- Sets the grip of two feed rollers on a welding wire by pushing in the free tails of two leaf springs. A welder turns it by hand and must not have to judge the force.
- Datum: a stop shoulder on the roller head, 23.4 mm across; forward is toward the springs.
- Behind the shoulder the brass head has an M22 x 1 thread, from -12.5 to -2.5 mm.
- Spring tails: two, opposite, 8 mm wide with their corners rounded to a 1 mm radius, tips at +1.5 mm, outer faces 13.8 mm from the axis when straight.
- Each tail must end 0.6 mm further in, pushing back with about 60 N.
- The head widens at +5.5 mm. The housing round it is 68 mm across.
- Whirls at 8,800 rpm. 60 a year.

A cone inside the nut's front turns its advance into an inward push. It opens from 26.7 to 28.7 mm over 5 mm, a slope of 1 in 5. Three turns of the 1 mm thread therefore move each tail by 3 / 5 = 0.6 mm.

The thread's front end meets the shoulder after those three turns. The welder runs the nut up until it stops, and the force is set. In that position 4 mm of thread still engages, ample for 60 N a side, and the nut's front clears the wider part of the head by 0.5 mm.

The outside is 34 mm, wide enough for fingers and well inside the housing. A smooth one would not be good enough for a nut run up by hand. With friction of 0.2 the two tails resist with 2 x 60 x 0.2 x 13.7 = 330 N mm, which on oily brass (0.15) takes a pinch of 330 / (34 x 0.15) = 65 N before anything is left to tighten the nut on its stop. The outside therefore has a straight knurl of 1 mm pitch between its chamfers, 11 mm long and 0.4 mm deep. If its ridges hold the fingers only as well as a friction of 0.5 would, a pinch of 330 / (34 x 0.5) = 19 N overcomes the tails, and the rest tightens the nut. The knurl is rolled on a 33.7 mm blank, before the cone is bored because the wall at the mouth is only 2.25 mm under the grooves. A round body also keeps the spinning head balanced. Brass C360 turns and taps cleanly, and the steel tails slide on it without seizing.

The part in CadQuery (millimetres):

```python
"""Pressure nut."""

import cadquery as cq

LEAD_IN = 0.5
HEAD_THREAD = (22, 1, 111, 121)
NUT_D = 34  # over the knurl
NUT_L = 12
NUT_THREAD = 7
NUT_CONE = (26.7, 28.7)
KNURL = (106, 0.4)  # ridges, 1 mm apart, and their depth; rolled on a 33.7 blank before the cone is bored


def turn(profile):
    """Revolves (diameter, z) points about z."""
    return (
        cq.Workplane("XZ")
        .polyline([(d / 2, z) for d, z in profile])
        .close()
        .revolve(360, (0, 0, 0), (0, 1, 0))
    )


def make_pressure_nut():
    """Its cone rides up the tails of the pressure fingers. It is run up tight to its stop, three turns from first touch:
    that bends each tail, and loads each roller with 145 to 170 N.
    Origin on the axis at the nut's back face, z forward; at the stop, the head's shoulder lies at z = 7."""
    m = HEAD_THREAD[0]
    nut = turn([
        (NUT_D - 2 * LEAD_IN, 0),
        (NUT_D, LEAD_IN),
        (NUT_D, NUT_L - LEAD_IN),
        (NUT_D - 2 * LEAD_IN, NUT_L),
        (NUT_CONE[1], NUT_L),
        (NUT_CONE[0], NUT_THREAD),
        (m, NUT_THREAD),
        (m, 0.5),
        (m + 1, 0),
    ])
    ridges, depth = KNURL  # a square on its corner cuts each 90 degree groove
    grooves = (
        cq.Workplane("XY")
        .polarArray(NUT_D / 2, 180 / ridges, 360, ridges)
        .polygon(4, 2 * depth)
        .extrude(NUT_L)
    )
    return nut.cut(grooves)


result = make_pressure_nut()
```
